Background: the front cover of a servo closes the gearbox and carries the upper ends of its shafts. Datum: output axis and seam, x along the case.

- Case outline at the seam: 40 × 20.5 mm, R1.5, x from -9.7 to 30.3. A 1 mm high locating rim, 37.5 × 18 mm, stands inside; at the corners it steps in round the case screws, 2 mm inside their axes.
- Output bearing, Ø12 × 3, at heights 10.1 to 13.1; about 250 N at stall. The Ø6 shaft passes out, and a turning hub starts at 14.3.
- Bushes: Ø6 × 2.7 at x = 11.1, about 350 N; Ø4 × 1.7 at x = 19.85. Both end at height 11.9.
- Wheels: Ø17.1 at x = 0, up to 6.6; Ø14.7 at x = 11.1, up to 9.7, with a dish Ø9.8 and 0.6 deep in its top, into which the Ø6 bush and its boss reach.
- Case screws: Ø2, heads Ø3.4 × 1.3, at x = -7.3 and 27.9, y = ±7.5.
- A 2 mm bracket leg lies on the face at 12.7, held by 2 × 6 tapping screws at (20.4, ±7) and (27.4, 0); up to 194 N each.
- Dusty rooms; 20,000 yearly.

So many seats and bosses in one shell call for moulding, and the bush and screw loads for a stiff plastic: PBT-GF30. At the Ø6 bush, 350 N over 6 × 2.35 mm is 25 MPa.

The bearing reaches above the 12.7 mm face, so a Ø15 boss rises 1.3 mm round it and still clears the hub by 0.3 mm. The shaft leaves through a Ø6.4 lip whose 0.2 mm gap is filled with grease against dust.

Walls are 1.2 mm at the seam, which leaves 0.05 mm round the locating rim. The large wheel needs a relief in the end wall, which thins to about 0.85 mm there. The case screws' heads sit in corner recesses 2 mm deep, so that the bracket leg lies flat over two of them. Its own screws enter 4 mm into Ø1.6 pilots in Ø4.3 bosses.

CAD program (CadQuery, mm):

```python
"""Gear cover."""

from math import radians, tan
import cadquery as cq

BODY_L, BODY_W, BODY_R = 40, 20.5, 1.5
AXIS_FROM_END = 9.7
BODY_X = BODY_L / 2 - AXIS_FROM_END
GEAR_COVER_H = 12.7
DRAFT = 0.5
CASE_SCREW_PITCH = (35.2, 15)
CASE_SCREWS = [(BODY_X + i * CASE_SCREW_PITCH[0] / 2, j * CASE_SCREW_PITCH[1] / 2) for i in (-1, 1) for j in (-1, 1)]
M2_CLEAR = 2.2
PILOT_D = 1.6
PILOT_DEPTH = 4.8
LEAD_IN, FLOOR_FILLET = 0.3, 0.4
GEAR_COVER_CHAMFER = (1.5, 1.1)  # along the axis, across it
RECESS_DEPTH, RECESS_R = 2, 2
OUTPUT_BOSS_D, OUTPUT_BOSS_H, BOSS_BLEND = 15, 1.3, 0.3
GEAR_SPARE_HOLES = [(7, 8), (7, -8)]
GEAR_WALL, GEAR_CEILING, COLUMN_R, PAD_R, PAD_H = 1.2, 10.7, 1.95, 2.9, 1.2
SPARE_DEPTH, SPARE_BOSS_D, LEG_BOSS_D = 3, 3.2, 4.3
SHAFT_HOLE_D = 6.4  # a close lip over the upper bearing, its gap filled with grease
RIM = 0.8
PLAY = 0.05
SCREW_CIRCLE = 14
SHORT_LEG_X = 20.4
ROUND_LEG_HOLES = [(SHORT_LEG_X + SCREW_CIRCLE / 2 * i, SCREW_CIRCLE / 2 * j) for i, j in ((0, 1), (1, 0), (0, -1), (-1, 0))]
# Gears: module, teeth, shift, addendum
PINION_2, WHEEL_3 = (0.35, 9, 0.45, 0.9), (0.35, 41, -0.45, 0.9)
PINION_3, OUTPUT_WHEEL = (0.5, 11, 0.5, 0.95), (0.5, 33, -0.3, 0.9)


def centres(pinion, wheel):
    """A mesh opens by the sum of its profile shifts."""
    module, pinion_teeth, pinion_shift, _ = pinion
    _, wheel_teeth, wheel_shift, _ = wheel
    return module * ((pinion_teeth + wheel_teeth) / 2 + pinion_shift + wheel_shift)


def tip_radius(gear):
    module, teeth, shift, addendum = gear
    return module * (teeth / 2 + addendum + shift)


MIDDLE_PIN_X = centres(PINION_3, OUTPUT_WHEEL)
TOWER_PIN_X = MIDDLE_PIN_X + centres(PINION_2, WHEEL_3)
GEAR_CLEAR = 0.25  # round the tips of a wheel
DECK_Z = -1.3
END_FLOAT, BUSH_PROUD = 0.2, 0.2  # the float of each stack of gears between deck and cover
GEAR_1_Z = DECK_Z + BUSH_PROUD + END_FLOAT / 4
GEAR_1_H = 3.1
GEAR_3_Z = GEAR_1_Z + GEAR_1_H + END_FLOAT / 4
GEAR_3_H = 7.6
DISH_DEPTH = 0.6
OUTPUT_Z = GEAR_3_Z
OUTPUT_WHEEL_H = 4.5
PLASTIC_PRESS = 0.04
PIN_BUSH_D, PIN_BUSH_H = 6, 2.7
TOWER_BUSH_D, TOWER_BUSH_H = 4, 1.7
BUSH_WALL = 1.5
COVER_BUSH_TOP = GEAR_3_Z + GEAR_3_H - DISH_DEPTH + END_FLOAT / 2 + PIN_BUSH_H
MR126_OUTSIDE, MR126_WIDTH, MR126_OUTER_LAND = 12, 3, 10.4
RELIEF_H = 0.15
UPPER_BEARING_Z = 10.1


def level(z):
    return cq.Workplane("XY", origin=(0, 0, z))


def outward(x, y):
    """The signs that lead from the middle of the case to the corner of that screw."""
    return (1 if x > BODY_X else -1), (1 if y > 0 else -1)


def case_outline(inset=0.0, radius=BODY_R):
    return (
        cq.Sketch()
        .push([(BODY_X, 0)])
        .rect(BODY_L - 2 * inset, BODY_W - 2 * inset)
        .reset()
        .vertices()
        .fillet(radius)
    )


def corner_squares(z, height, radius):
    """At each case screw, a patch from the corner of the case to that radius inside the screw."""
    size = 10
    middles = []
    for x, y in CASE_SCREWS:
        i, j = outward(x, y)
        middles.append((x + i * (size / 2 - radius), y + j * (size / 2 - radius)))
    return level(z).pushPoints(middles).rect(size, size).extrude(height).edges("|Z").fillet(radius)


def cover_room(wall, column):
    """The hollow of a cover: inside its wall, between the columns of the four case screws."""
    return (
        cq.Sketch()
        .push([(BODY_X, 0)])
        .rect(BODY_L - 2 * wall, CASE_SCREW_PITCH[1] - 2 * column)
        .rect(CASE_SCREW_PITCH[0] - 2 * column, BODY_W - 2 * wall)
        .clean()
        .reset()
        .vertices(cq.selectors.BoxSelector((*CASE_SCREWS[0], -1), (*CASE_SCREWS[-1], 1)))
        .fillet(column)
    )


def cover_body(height, edge):
    """The outside of a cover: drafted walls from the seam, and a chamfer round its face."""
    along, across = edge
    lean = (height - along) * tan(radians(DRAFT))
    steps = [
        case_outline(inset, BODY_R - inset).moved(cq.Location(cq.Vector(0, 0, h)))
        for h, inset in ((0, 0), (height - along, lean), (height, lean + across))
    ]
    return cq.Workplane("XY").placeSketch(*steps).loft(ruled=True)


def lead_in(z, d, size=LEAD_IN):
    """What a chamfer takes from the mouth of a bore that begins at Z = z and runs up."""
    return cq.Solid.makeCone(d / 2 + size, d / 2 - size, 2 * size, pnt=cq.Vector(0, 0, z))


seat = MR126_OUTSIDE - PLASTIC_PRESS
cover = (
    cover_body(GEAR_COVER_H, GEAR_COVER_CHAMFER)
    .union(level(GEAR_COVER_H).circle(OUTPUT_BOSS_D / 2).extrude(OUTPUT_BOSS_H))
    .edges("%CIRCLE")
    .edges(cq.selectors.RadiusNthSelector(-1))
    .fillet(BOSS_BLEND)
    .cut(level(0).placeSketch(cover_room(GEAR_WALL, COLUMN_R)).extrude(GEAR_CEILING, taper=DRAFT))
    .edges(cq.selectors.BoxSelector((-BODY_L, -BODY_W, GEAR_CEILING - PLAY), (BODY_L, BODY_W, GEAR_CEILING + PLAY)))
    .fillet(FLOOR_FILLET)
)

# Corner recesses for the case screws, on pads
inside = level(GEAR_CEILING - PAD_H).placeSketch(case_outline(GEAR_WALL / 2)).extrude(PAD_H)
pads = corner_squares(GEAR_CEILING - PAD_H, PAD_H, PAD_R).intersect(inside)
recesses = corner_squares(GEAR_COVER_H - RECESS_DEPTH, RECESS_DEPTH, RECESS_R)
cover = (
    cover.union(pads)
    .cut(recesses)
    .cut(level(0).pushPoints(CASE_SCREWS).circle(M2_CLEAR / 2).extrude(GEAR_COVER_H))
)

# Bosses and pilot holes for the round leg; the third gear leaves no room under its fourth hole
for places, d, depth in ((ROUND_LEG_HOLES[:3], LEG_BOSS_D, PILOT_DEPTH), (GEAR_SPARE_HOLES, SPARE_BOSS_D, SPARE_DEPTH)):
    bosses = level(GEAR_CEILING).pushPoints(places).circle(d / 2).extrude(GEAR_COVER_H - depth - RIM - GEAR_CEILING)
    pilots = level(GEAR_COVER_H).pushPoints(places).circle(PILOT_D / 2).extrude(-depth)
    cover = cover.union(bosses).cut(pilots)

# Room for the output wheel in the end wall, and for the third wheel between the bosses
cover = cover.cut(
    level(0)
    .circle(tip_radius(OUTPUT_WHEEL) + GEAR_CLEAR + PLAY)
    .extrude(OUTPUT_Z + OUTPUT_WHEEL_H + 3 * END_FLOAT, taper=DRAFT)
).cut(
    level(GEAR_CEILING)
    .center(MIDDLE_PIN_X, 0)
    .circle(tip_radius(WHEEL_3) + GEAR_CLEAR)
    .extrude(-GEAR_3_H)
)

# Seats of the pin bushes and of the upper bearing
for x, d, height in ((MIDDLE_PIN_X, PIN_BUSH_D, PIN_BUSH_H), (TOWER_PIN_X, TOWER_BUSH_D, TOWER_BUSH_H)):
    face = COVER_BUSH_TOP - height + BUSH_PROUD
    cover = cover.union(
        level(face).center(x, 0).circle(d / 2 + BUSH_WALL).extrude(GEAR_CEILING - face)
    ).cut(
        level(face).center(x, 0).circle((d - PLASTIC_PRESS) / 2).extrude(COVER_BUSH_TOP - face)
    )
cover = (
    cover.cut(level(UPPER_BEARING_Z).circle(seat / 2).extrude(MR126_WIDTH))
    .cut(level(UPPER_BEARING_Z).circle(MR126_OUTER_LAND / 2).extrude(MR126_WIDTH + RELIEF_H))
    .cut(level(0).circle(SHAFT_HOLE_D / 2).extrude(GEAR_COVER_H + 2 * OUTPUT_BOSS_H))
    .cut(lead_in(GEAR_CEILING, seat))
)

result = cover
```
